Design one finger of a two-finger parallel gripper for a teaching robot. The crank's pin is the datum; x points to the tip, and the jaw faces -y.

- Crank: an M3 screw through its sleeve must thread into the finger at (0,0).
- Guide links: an M3 screw passes through the finger at (21,-9.75) and clamps it. The links stand 4 mm apart there, and a 1 mm sleeve flange lies in the same gap.
- Jaw: the two fingers meet at y = -15.5. A small plate is fixed at the tip by an M3 screw at (50.5,-11.5), also threaded into the finger.

Blocked on a 50 mm object, the servo presses 37 N at the tip, along y. A snag pushes 15 N there, square to the finger's plane. Classroom use, dry. 6,000 a year.

The gap between the links leaves 3 mm, so the finger is a flat 3 mm plate of 5052-H32, laser cut, with its holes drilled and two of them tapped M3. That gives six turns of thread.

The pins don't lie in line with the jaw, so the outline slants from the crank's pin to the links' pin, kinks there and runs on nearly straight. The rear part is 7.6 mm wide, which leaves metal round both holes. Ahead of the kink it slims to a neck just under 5 mm, then widens to a claw 8 mm deep with a flat jaw face.

At the start of the neck, 24 mm from the load, 37 N gives 37 × 24 / (3 × 4.6² / 6) = 84 MPa. The snag is worst at the links' pin, where 4.5 mm of width remains beside the hole: 15 × 29.5 / (4.5 × 3² / 6) = 66 MPa. Both are below half of yield.

CAD program (FreeCAD, mm):

```python
"""Finger. The crank's pin is the origin; the jaw faces -y. It slants in to the link's pin, kinks there, and runs on as a slim neck."""

import math
import FreeCAD as App
import Part
from FreeCAD import Vector

PIVOT_HOLE = 3.1  # centres an M3 screw
MODULE = 1.5
GEAR_TEETH = 19
GEAR_Y = MODULE * GEAR_TEETH / 2
CRANK = 29
CRANK_SHUT = 2.5
LINK_PIVOT = (21, 4.5)
KNEE = (LINK_PIVOT[0], LINK_PIVOT[1] - GEAR_Y)  # a finger's second pivot, from its first
JAW_FACE = -GEAR_Y - CRANK * math.sin(math.radians(CRANK_SHUT))
PAD_W = 8
PAD_L = 12
TIP = (50.5, JAW_FACE + PAD_W / 2)
FINGER_T, FINGER_W, FINGER_NECK = 3, 7.6, 4.8  # thickness, and width behind and ahead of the kink


def polar(radius, angle):
    return radius * math.cos(math.radians(angle)), radius * math.sin(math.radians(angle))


def outline(*corners):
    """A face through corners (x, y), or (x, y, radius) where they are rounded."""
    points = [Vector(c[0], c[1], 0) for c in corners]
    bends = []
    for i, (corner, p) in enumerate(zip(corners, points)):
        if len(corner) == 2:
            bends.append([p])
            continue
        radius = corner[2]
        back = (points[i - 1] - p).normalize()
        ahead = (points[(i + 1) % len(points)] - p).normalize()
        half = back.getAngle(ahead) / 2
        length = radius / math.tan(half)
        middle = (back + ahead).normalize() * (radius / math.sin(half) - radius)
        bends.append([p + back * length, p + middle, p + ahead * length])
    edges = []
    for i, bend in enumerate(bends):
        edges.append(Part.LineSegment(bends[i - 1][-1], bend[0]).toShape())
        if len(bend) == 3:
            edges.append(Part.Arc(*bend).toShape())
    return Part.Face(Part.Wire(edges))


def cylinders(points, d):
    return [Part.makeCylinder(d / 2, FINGER_T, Vector(x, y, 0)) for x, y in points]


def claw(x, y):
    """The corners of a finger's tip about its screw: round outside, flat on the jaw's side, with a sloping heel."""
    long, wide = PAD_L / 2, PAD_W / 2
    return [(x + long, y + wide, 7), (x + long, y - wide, 0.8), (x + 3 - long, y - wide, 1), (x - long, y + wide - FINGER_NECK, 1)]


(kx, ky), (tx, ty) = KNEE, TIP
nx, ny = polar(FINGER_W / 2, math.degrees(math.atan2(ky, kx)) + 90)
profile = outline((nx, ny), (kx + nx, ky + ny, 15), (tx - 2, ty + PAD_W / 2), *claw(tx, ty), (kx + FINGER_W - 2, ky + ny - FINGER_NECK, 6),
                  (kx + nx, ky - ny), (kx - nx, ky - ny), (-nx, -ny))
finger = profile.extrude(Vector(0, 0, FINGER_T))
finger = finger.fuse(cylinders([(0, 0), KNEE], FINGER_W)).removeSplitter()
finger = finger.cut(cylinders([(0, 0), TIP], 3))  # tapped M3
finger = finger.cut(cylinders([KNEE], PIVOT_HOLE))

result = finger
Part.show(result)
```
